The pump of a toy car has a rectangular rod that must run straight, and a piston that must not come out when a child pulls hard, up to 90 N. One of these parts goes on from each side, and the two meet on the centre plane. Datum: pump axis at the barrel's mouth; x into the barrel, y sideways, z up, in mm.

- Rod: 14 wide, 15 high.
- Piston: 20.9 across. It should stop at the mouth.
- Barrel: 27.4 across. On each side a lug 6 high reaches y = 15.5, from x = 0 to 2.4.
- Body shells: a 2.95 hole each side at x = -3, z = 0, mouth at y = 16, at least 2.8 deep.
- A strap passes 15.8 below the axis.

The number is 120,000 a year. A child fits them without tools.

Since one goes on from each side, I make both from one mould. Each has a peg above the rod and a socket below it, so a second piece turned over fits the first. The 2.6 mm peg is a light press in its socket and holds the pair together until the shells close on them.

A tunnel round the rod leaves 0.2 mm at its left and right. Above and below, the draft narrows the gap from 0.19 mm at the centre plane to 0.12 mm at the rod's edges. Behind the tunnel a 1.8 mm plate covers the barrel's mouth, and the piston's rim lands on it at the end of the pull.

The load then passes to the barrel. A collar 1.5 mm thick runs back over the mouth, and a window in it hooks over the lug. The 3.2 mm of collar behind the window sees 45 / (2 × 3.2 × 1.5) = 5 MPa in shear, which is little for ABS. A 3 mm peg on the outside locates the guide in the shell. It is injection moulded, parted at the meeting face, with no slide.

CAD program (CadQuery, mm):

```python
"""Rod guide. One of two like halves. X runs into the barrel, whose mouth is at x = -7 here; Y is up, and Z points sideways from the centre plane."""

import cadquery as cq

WALL = 1.6
GRIP = 0.05  # interference of a pressed peg
DRAFT = 0.6  # on core pins, ribs and bores
LAND = 2.8  # length of a straight, gripping seat
LEAD = 0.3  # lead-in chamfer of a peg or a socket

PEG = 3
BARREL_MOUTH = -7
BARREL_R = 13.7
ROD_HALF = 7
ROD_HIGH = 7.5
GUIDE_PLATE, GUIDE_PEG_X, GUIDE_SEAT = BARREL_MOUTH - 0.1, -10, 16


def prism(x0, x1, half_width, z0, z1, draft=1.0):
    """A block from x0 to x1, raised from z0 to z1, narrowing by the draft."""
    return (
        cq.Workplane("XY", origin=((x0 + x1) / 2, 0, z0))
        .rect(x1 - x0, 2 * half_width)
        .extrude(z1 - z0, taper=draft)
    )


def post(at, d, z0, z1, draft=1.0):
    """A round boss or core pin, d across at z0 and narrowing toward z1."""
    base = cq.Workplane("XY", origin=(at[0], at[1], z0)).workplane(invert=z1 < z0)
    return base.circle(d / 2).extrude(abs(z1 - z0), taper=draft)


def lying_post(d, x0, x1):
    """A cylinder along X."""
    return cq.Workplane("YZ", origin=(x0, 0, 0)).circle(d / 2).extrude(x1 - x0)


def peg(at, d, z0, z1):
    """A post with a lead-in on its tip."""
    return (
        cq.Workplane("XY", origin=(at[0], at[1], z0))
        .circle(d / 2)
        .extrude(z1 - z0)
        .faces(">Z" if z1 > z0 else "<Z")
        .chamfer(LEAD)
    )


def socket(at, d, depth):
    """A hole with a lead-in at its mouth, which lies at z = 0."""
    return (
        cq.Workplane("XZ")
        .polyline([(0, -LEAD), (d / 2 + 2 * LEAD, -LEAD), (d / 2, LEAD), (d / 2, depth), (0, depth)])
        .close()
        .revolve(360, (0, 0, 0), (0, 1, 0))
        .translate((at[0], at[1], 0))
    )


bore, plate, back, front = BARREL_R + 0.1, GUIDE_PLATE - WALL, -1.2, -13.5

guide = lying_post(2 * (bore + 1.5), plate - 1, back + 1).intersect(prism(plate - 0.3, back, 20, 0, 20, DRAFT))
guide = guide.union(prism(front, plate + 0.5, ROD_HIGH + 1.8, 0, ROD_HALF + 1.8))
for side in (-1, 1):
    guide = guide.union(post((front + 2.5, side * 11.7), 5.6, 0, 4))
guide = (
    guide.union(post((GUIDE_PEG_X, 0), PEG + 1, ROD_HALF + 1, GUIDE_SEAT, 0.7))
    .union(peg((GUIDE_PEG_X, 0), PEG, GUIDE_SEAT, GUIDE_SEAT + LAND))
    .cut(lying_post(2 * bore, plate, back + 1).intersect(prism(GUIDE_PLATE - 0.13, 5, 20, -1, 20, DRAFT)))
    .cut(prism(front - 1, back, ROD_HIGH + 0.2, -1, ROD_HALF + 0.2, 0.6))
    .cut(prism(GUIDE_PLATE - 0.05, BARREL_MOUTH + 2.55, 3.15, 10, 20, DRAFT))
    .union(peg((front + 2.5, 11.7), 2.6, 0, -LAND))
    .cut(post((front + 2.5, 11.7), 2.6, 5, 1.2))
    .cut(socket((front + 2.5, -11.7), 2.6 - GRIP, 5))
)

result = guide
```
